Two of these parts, left and right, close the magnetic circuit of an actuator that drives a circuit breaker. Positions are from the actuator's middle, sideways and in height.

- Pole blocks at top and bottom: 28 to each side, from 55 to 83 high. Their inner 7 mm widen to 32.
- Magnet: 14 thick, 42 high and 90 deep, its outer face 57.9 out at mid-height. It must be located without a fixture.
- Coils: they reach 56.5 out and 54.8 up and down.
- Face plates clamp the circuit 90 apart, with M8 bolts 71 out and 69 up and down.
- Nuts on the plates begin 88 out.
- Flux: 1.5 T over a pole face of 4,850 mm², shared by both sides. It must change quickly, as the breaker's contacts part within 40 ms of a trip.
- The armature lands on the upper block with an estimated 6 J.
- 2,400 a year; large blanking dies are ruled out.

Flux that has to change within milliseconds would drive eddy currents through solid iron and delay the trip. The yoke is therefore a stack of 180 laminations, 0.5 mm each, of electrical steel. At 2,400 yokes that is 432,000 a year, which pays for a die, and a blank of 57 x 166 mm needs only a small one. The laminations interlock as they are stamped.

Each is a C with limbs 28 mm wide. Half the flux passes through it, and its back is narrowest at the magnet's seat, where 27 mm remain: 1.5 x 4,850/2/(27 x 90) = 1.5 T, still below saturation. The limbs' ends are narrower, as the step for the pole block leaves 21 mm: 1.5 x 4,850/2/(21 x 90) = 1.9 T at most, which is near saturation. But that lasts for only 4.2 mm, and at some 25 A/mm it takes 25 x 4.2 = 105 A, no more than 0.1 mm of air at 1.5 T (119 A).

The seat is a recess 1 mm deep and 42.2 high. It locates the magnet and leaves 0.1 mm for glue all round.

At the limbs' ends a step 7 mm high takes the wider part of each pole block. The armature's blow then goes from the block into the yoke and doesn't hang on the bolts. Two 8.4 mm holes pass the bolts, and the back, 85 mm out, clears the nuts by 3.

The part in OpenSCAD (millimetres):

```openscad
// Outer yoke.

$fn = 96;

SIDES = [-1, 1];
YOKE_X = 85;
YOKE_H = 166;
YOKE_LEG = 28;
YOKE_DEPTH = 90;
YOKE_R = 4;
ARMATURE_X = 28;
BLOCK_LEDGE_X = ARMATURE_X + 4;
BLOCK_LEDGE_H = 7;
ROOM_X = YOKE_X - YOKE_LEG;
ROOM_Z = YOKE_H / 2 - YOKE_LEG;
MAGNET_T = 14;
MAGNET_H = 42;
BOND = 0.1;
MAGNET_SEAT = 1;
MAGNET_X = ROOM_X + MAGNET_SEAT - BOND - MAGNET_T;
TIE_X = YOKE_X - YOKE_LEG / 2;
TIE_Z = ROOM_Z + YOKE_LEG / 2;
TIE_HOLE = 8.4;

top = YOKE_H / 2;
ledge = ROOM_Z + BLOCK_LEDGE_H;

module rectangle(u0, u1, v0, v1) {
    translate([u0, v0]) square([u1 - u0, v1 - v0]);
}

module window(centre, width, height) {
    translate(centre) square([width, height], center = true);
}

// The recess that locates the magnet, with room for glue.
module magnet_seat() {
    window([MAGNET_X + MAGNET_T / 2, 0], MAGNET_T + 2 * BOND, MAGNET_H + 2 * BOND);
}

module lamination() {
    difference() {
        hull() {
            rectangle(ARMATURE_X, YOKE_X - YOKE_R, -top, top);
            for (s = SIDES)
                translate([YOKE_X - YOKE_R, s * (top - YOKE_R)]) circle(r = YOKE_R);
        }
        rectangle(0, ROOM_X, -ROOM_Z, ROOM_Z);
        rectangle(0, BLOCK_LEDGE_X + 0.2, -ledge, ledge);
        magnet_seat();
        for (s = SIDES)
            translate([TIE_X, s * TIE_Z]) circle(d = TIE_HOLE);
    }
}

rotate([90, 0, 0])
    linear_extrude(height = YOKE_DEPTH, center = true)
        lamination();
```
